Behind the base of a lapping machine stands a plastic slurry tank, 380 × 220 mm in plan, which the user lifts out for cleaning; design the part that it stands in, so that the vibration of its pump and stirrer cannot walk it off. The part lies on two steel arms, each 40 mm wide, whose centre lines are 240 mm apart and which reach 235 mm under it from front to rear. Taking the arms' upper face as datum, the machine's rear cover begins at 33 mm and must come off rearwards over the part once the tank is out; full and with its fittings the tank weighs about 25 kg, or 250 N, slurry of pH 7 to 11 may drip on the part, the floor below is drained, and 25 are built a year.

The tank needs a flat seat and a low rim to keep it in place. I made both from one sheet of 2 mm DC01, laser-cut and folded up on all four sides. At 25 a year that needs no tooling.

The tray measures 410 × 240 mm outside. The tank has 13 mm of play at each end and 8 mm at front and rear, enough to lower it in without aiming. The rim reaches 25 mm above the arms, so the rear cover passes 8 mm over it.

Between the arms the sheet spans 200 mm. Under 250 / (380 × 220) = 0.003 MPa, a strip of it bends with 0.003 × 200² / 8 / (2² / 6) = 22 MPa, so the floor needs no ribs.

The folded sides do not meet: each corner keeps a slit of about 3 mm. This saves four welds, and drips run out to the drained floor instead of standing round the tank. The tray is welded to its arms and then powder-coated against the slurry.

The part in build123d (millimetres):

```python
"""Tank tray, drawn upside down: the underside, which lies on the arms, is at z = 0, and the rim reaches to z = -25."""

from build123d import *

TRAY = (410, 240, 25)
TRAY_T = 2


def outline(points, plane=Plane.XY, radius=0):
    """A closed sketch through points (u, v) or (u, v, radius); a negative radius is a chamfer."""
    with BuildSketch(plane) as sketch:
        Polygon(*[point[:2] for point in points], align=None)
        for point in points:
            if size := (point[2] if len(point) > 2 else radius):
                corner = sketch.vertices().sort_by_distance((*point[:2], 0))[0]
                fillet(corner, size) if size > 0 else chamfer(corner, -size)
    return sketch.sketch


def slab(points, start, end, plane=Plane.XY, radius=0, mode=Mode.ADD):
    extrude(outline(points, plane.offset(start), radius), end - start, dir=plane.z_dir, mode=mode)


def rectangle(width, height):
    return [(width / 2, height / 2), (-width / 2, height / 2), (-width / 2, -height / 2), (width / 2, -height / 2)]


def left_of(a, b):
    way = (Vector(*b) - Vector(*a)).normalized()
    return Vector(-way.Y, way.X)


def inset(points, distance):
    """A counter-clockwise outline, moved inward."""
    moved = []
    for before, corner, after in zip(points[-1:] + points, points, points[1:] + points[:1]):
        a, b = left_of(before, corner), left_of(corner, after)
        moved.append(tuple(Vector(*corner) + (a + b) * (distance / (1 + a.dot(b))))[:2])
    return moved


def folded(points, t, r, start, end, plane=Plane.XY):
    """Sheet of thickness t that lies left of a line through points, bent at each with inside radius r."""
    edges, ends = [], []
    for side in (0, t):
        last = first = Vector(*points[0]) + left_of(*points[:2]) * side
        for before, corner, after in zip(points, points[1:], points[2:]):
            a, b = left_of(before, corner), left_of(corner, after)
            reach = r + t if a.cross(b).Z > 0 else -r
            centre = Vector(*corner) + (a + b) * (reach / (1 + a.dot(b)))
            arc = [centre + way * (side - reach) for way in (a, (a + b).normalized(), b)]
            edges += [Edge.make_line(last, arc[0]), Edge.make_three_point_arc(*arc)]
            last = arc[2]
        ends.append((first, Vector(*points[-1]) + left_of(*points[-2:]) * side))
        edges.append(Edge.make_line(last, ends[-1][1]))
    edges += [Edge.make_line(*tips) for tips in zip(*ends)]
    extrude(plane.offset(start) * Face(Wire.combine(edges)[0]), end - start, dir=plane.z_dir)


def flange(a, b, t, r, depth, frame=Location()):
    """Folds the edge a to b of a face at z = 0 down by depth; the face lies left of the edge, which is where the bend begins."""
    way = Vector(*b) - Vector(*a)
    plane = Plane(frame * Plane(Vector(*b), x_dir=-left_of(a, b), z_dir=-way).location)
    folded([(r + t, -depth), (r + t, 0), (-t, 0)], t, r, 0, way.length, plane)


def pan(points, t, r, depth, relief=0):
    """A face at z = 0 with every edge folded down; each flange ends short of its corners by relief."""
    flat = inset(points, r + t)
    sides = [(Vector(*a), Vector(*b)) for a, b in zip(flat, flat[1:] + flat[:1])]
    ends = [[tuple(near + (far - near).normalized() * relief)[:2] for near, far in (side, side[::-1])] for side in sides]
    slab(sum(ends, []) if relief else flat, -t, 0)
    for a, b in ends:
        flange(a, b, t, r, depth)


with BuildPart() as tray:
    pan(rectangle(*TRAY[:2]), TRAY_T, TRAY_T, TRAY[2])

result = tray.part
```
